We fold card trays, and this small finger turns one corner ear through the corner. It is screwed to the end face of a steel hub on a turning shaft.

Datum: shaft axis, x toward the tray, y up, before the stroke. The hub has two M5 threads at (8, 32) and (22, 32). Two of the four hubs present the opposite face, so the screws may enter the finger from either side.

Before the stroke, a flat blank comes down past the finger with its edge at x = 10. The hub's curved rim, 60 mm from the axis, turns that edge up. The shaft then turns 90° toward the tray. By then the ear stands 60 mm from the axis, from axis level to 50 mm above. Beside it, from x = 60 on, a flat panel lies level with the axis, its top 1.5 mm above, and must not be touched.

If one ear jams, the finger gets the full 19 N m. 240 a year.

The finger has to miss two things: the blank coming down and the flat panel at the end of the swing. Leaning it 18° away from the tray solves both. 54 mm above the axis its near edge is then 19 mm from the blank's edge. After the 90° turn it points 18° upward, and its lower edge passes about 10 mm above the panel. An upright finger would end with its edge 8 mm below the axis and strike the panel.

It reaches 85 mm from the axis, so its tip ends near the ear's mid-height. The tip corners are rounded to 7 mm.

In a jam the tip sees 19 N m / 85 mm, about 225 N. On the 31 mm of free blade, 16 mm wide and 6 mm thick, that is 27 N/mm².

It is laser-cut from 304, which needs no coating where card rubs. Flat, with two plain through holes, it can lie on either face of a hub.

The part in build123d (millimetres):

```python
"""Ear finger. Leans away from the box, so that the rising ear passes it."""

from typing import NamedTuple
from build123d import *

DOWN = (0, 0, -1)
FINGER_T, FINGER_W, FINGER_REACH, FINGER_LEAN = 6, 16, 85, 18
TAP_DRILL = {3: 2.5, 4: 3.3, 5: 4.2, 6: 5, 8: 6.8, 10: 8.5, 12: 10.2, 14: 12, 16: 14}
CLEARANCE = {3: 3.4, 4: 4.5, 5: 5.5, 6: 6.6, 8: 9, 10: 11, 12: 13.5}
COUNTERBORE = {4: 8, 5: 10, 6: 11, 8: 15, 10: 18, 12: 20}


class Bore(NamedTuple):
    """A hole: where it enters, which way and how deep it runs, and how it is finished."""
    kind: str
    d: float
    at: tuple
    along: tuple
    depth: float
    size: int = 0  # the screw that it takes
    sunk: float = 0  # depth of its counterbore
    cone: float = 0  # diameter of its countersink
    pilot: float = 0  # how far the drill runs on past the tap or the reamer
    pitch: float = 0


def clear(size, points, depth, along=DOWN, sunk=0, cone=False):
    return [Bore("clear", CLEARANCE[size], p, along, depth, size, sunk, 2.24 * size if cone else 0) for p in points]


def drill(holes):
    """Cuts holes in the part that is being built."""
    tools = []
    for h in holes:
        mouth = Plane(origin=h.at, z_dir=h.along)
        tools.append(Solid.make_cylinder(h.d / 2, h.depth, mouth))
        if h.pilot:
            tools.append(Solid.make_cylinder((TAP_DRILL[h.size] if h.size else h.d) / 2, h.pilot, mouth.offset(h.depth)))
        if h.sunk:
            tools.append(Solid.make_cylinder(COUNTERBORE[h.size] / 2, h.sunk, mouth))
        if h.cone:
            tools.append(Solid.make_cone(h.cone / 2, h.d / 2, (h.cone - h.d) / 2, mouth))
    if tools:
        add(tools, mode=Mode.SUBTRACT)


def outline(points, radius=0, plane=Plane.XY):
    """A polygon with rounded corners; a third number in a point is that corner's own radius."""
    flat = [p[:2] for p in points]
    turning = sum(a[0] * b[1] - b[0] * a[1] for a, b in zip(flat, flat[1:] + flat[:1]))
    with BuildSketch(plane) as sketch:
        Polygon(*(flat if turning > 0 else flat[::-1]), align=None)
        for p in points:
            if r := (p[2] if len(p) > 2 else radius):
                fillet(sketch.vertices().sort_by_distance((*p[:2], 0))[0], r)
    return sketch.sketch


def plate(shape, t, holes=(), windows=()):
    """A flat piece on z = 0."""
    with BuildPart() as part:
        extrude(shape, t)
        for window in windows:
            extrude(window, t, mode=Mode.SUBTRACT)
        drill(holes)
    return part.part


FINGER_SCREWS = [(8, 32), (22, 32)]
FINGER_HOLES = clear(5, [(x, y, FINGER_T) for x, y in FINGER_SCREWS], FINGER_T)

def leaning(x, y):
    return tuple(Vector(x, y).rotate(Axis.Z, FINGER_LEAN))[:2]

half = FINGER_W / 2
shape = outline([leaning(-half, 26), (31, 22), (31, 42), leaning(half, 54), (*leaning(half, FINGER_REACH), 7), (*leaning(-half, FINGER_REACH), 7)], 4)

result = plate(shape, FINGER_T, FINGER_HOLES)
```
